- Keeps dust and hose water out from under the rear cover of a robot's elbow, where a motor and plugs sit.
- Datum: the forearm's axis on the milled rear face; x to one side, y down.
- The joint's outline runs from x = −122 to 150 and y = −130 to 296, a nearly square oval (superellipse, exponent 4.5).
- Two hollows of radius 100, centred on (−180, −80) and (208, −80), cut away its upper corners.
- The cover's wall follows that outline and is 5 thick, with a lug at each screw.
- M6 screws: (−40, −113), (60, −113), (−107, 30), (135, 140), (−104, 200), (−60, 277), (80, 275), (101, −41).
- Yearly number: 300.

Eight screws have to press a joint well over a metre long, so the rubber should be no wider than it needs to be. A 7 mm band follows the outline and covers the cover's 5 mm wall with 2 to spare.

The screws stand further in than that band reaches. Each hole of 6.6 therefore gets an ear of 9 mm radius that runs out to the edge. The ears also locate the limp ring on its screws, and they give each lug rubber to bear on.

The outer edge matches the joint, hollows included, so no lip is left outside to catch water.

NBR sheet 1.5 thick is squeezed to 1.2. Outline, ears and holes are cut together with a steel-rule die, so the odd shape costs no more per piece than a plain one.

The part in build123d (millimetres):

```python
"""Tail gasket."""

import math
from bisect import bisect
from itertools import accumulate
from build123d import *

ELBOW_OFFSET = 200  # axis 3 to axis 4
STOCK = 3  # left on a casting where it is machined
GASKET = 1.5
GASKET_BAND = 7
CLEAR = {3: 3.4, 4: 4.5, 5: 5.5, 6: 6.6, 8: 9, 10: 11, 12: 13.5, 14: 15.5, 16: 17.5, 24: 26}  # ISO 273 medium
ELBOW_REAR = -200
ELBOW_NOSE = 550
ELBOW = [(ELBOW_REAR - STOCK, -96, 330, -150, 122, 4.5, 0), (-90, -104, 333, -150, 122, 4.5, 0), (60, -104, 337, -150, 122, 4, 0), (220, -68, 342, -150, 124, 3.2, 0),
         (390, -26, 346, -150, 138, 2.5, 0), (ELBOW_NOSE + STOCK, 24, 347, -150, 148, 2.15, 0)]
SCOOP_R, SCOOP_Y, SCOOP_Z = 95, (-180, 208), 280


def slice_at(x, y0, y1, z0, z1, n, mid, slope, side):
    """The outline across X at x: y0 to y1 wide at height mid, z0 to z1 high. n: 2 an ellipse, 3 full, 6 nearly square; (above, below) if they differ. Both halves lean in from mid by slope, the draft."""
    y, half, edges = (y0 + y1) / 2, (y1 - y0) / 2, []
    for high, power in zip((z1 - mid, z0 - mid), n if isinstance(n, tuple) else (n, n)):
        if abs(high) < 1e-6:
            edges.append(Edge.make_line((x, y1, mid), (x, y0, mid)))
            continue
        lean = min(slope * abs(high), 0.6 * half)
        turns = [k * math.pi / 400 for k in range(401)]
        rise = [abs(math.sin(t)) ** (2 / power) if 0 < k < 400 else 0 for k, t in enumerate(turns)]
        fine = [Vector(x, y + (half - lean * r) * math.copysign(abs(math.cos(t)) ** (2 / power), math.cos(t)), mid + high * r) for t, r in zip(turns, rise)]
        run = [0, *accumulate((b - a).length for a, b in zip(fine, fine[1:]))]
        spots = [(bisect(run, s := run[-1] * k / 12) - 1, s) for k in range(1, 12)]
        points = [fine[0], *(fine[i] + (fine[i + 1] - fine[i]) * ((s - run[i]) / (run[i + 1] - run[i])) for i, s in spots), fine[-1]]
        ways = [Vector(0, -lean, way * high).normalized() * (run[-1] / 12) for way in (1, -1)]
        edges.append(Edge.make_spline(points, ways, parameters=list(range(13)), scale=False))
    return Wire([edges[side < 0], Edge.make_line((x, y0, mid), (x, y1, mid))] if side else edges)


WAYS = {"+X": (1, 0, 0), "-X": (-1, 0, 0), "+Y": (0, 1, 0), "-Y": (0, -1, 0), "+Z": (0, 0, 1), "-Z": (0, 0, -1)}
CUT = Mode.SUBTRACT


def facing(way, x=0, y=0, z=0):
    """The plane through a point that looks along one of the axes."""
    return Plane((x, y, z), x_dir=(0, 1, 0) if "X" in way else (1, 0, 0), z_dir=WAYS[way])


def polar(r, angle, about=(0, 0)):
    return about[0] + r * math.cos(math.radians(angle)), about[1] + r * math.sin(math.radians(angle))


def span(spots, r):
    """The face that spans circles at places listed anticlockwise."""
    ways = [math.degrees(math.atan2(b[1] - a[1], b[0] - a[0])) - 90 for a, b in zip(spots, [*spots[1:], spots[0]])]
    edges = []
    for k, at in enumerate(spots):
        bend = (ways[k] - ways[k - 1]) % 360
        edges += [Edge.make_line(polar(r, ways[k - 1], spots[k - 1]), polar(r, ways[k - 1], at)), Edge.make_three_point_arc(*(polar(r, ways[k - 1] + bend * t, at) for t in (0, 0.5, 1)))]
    return Face(Wire(edges))


def gasket(outer, inner, spots, m=6):
    """A flat rubber gasket, with an ear round each screw."""
    with BuildPart() as sheet:
        with BuildSketch():
            add(outer)
            add(inner, mode=CUT)
            for x, y in spots:
                edge = outer.outer_wire().closest_points(Vector(x, y))[0]
                add(span([(x, y), (edge.X, edge.Y)], m + 3) & outer)
            with Locations(*spots):
                Circle(CLEAR[m] / 2, mode=CUT)
        extrude(amount=GASKET)
    return sheet.part


def rim_face(row, inset, at, rim):
    """The section of a lofted body at its rim, in the rim's plane."""
    x, y0, y1, z0, z1, n, mid = row
    face = rim.to_local_coords(at * Face(slice_at(x, y0 + inset, y1 - inset, z0 + inset, z1 - inset, n, mid, 0.026, 0)))
    face = Pos(0, 0, -face.center().Z) * face
    return face if face.normal_at().Z > 0 else -face


TAIL_PLANE = facing("-X", ELBOW_REAR, 0, ELBOW_OFFSET)
TAIL_SCREWS = [(-40, -113), (60, -113), (-107, 30), (135, 140), (-104, 200), (-60, 277), (80, 275), (101, -41)]

scoop = lambda inset: [Pos(y, ELBOW_OFFSET - SCOOP_Z) * Face(Wire.make_circle(SCOOP_R + 5 + inset)) for y in SCOOP_Y]

result = gasket(*((rim_face(ELBOW[0], inset, Plane.XZ, TAIL_PLANE) - scoop(inset)).face() for inset in (0, GASKET_BAND)), TAIL_SCREWS)
```
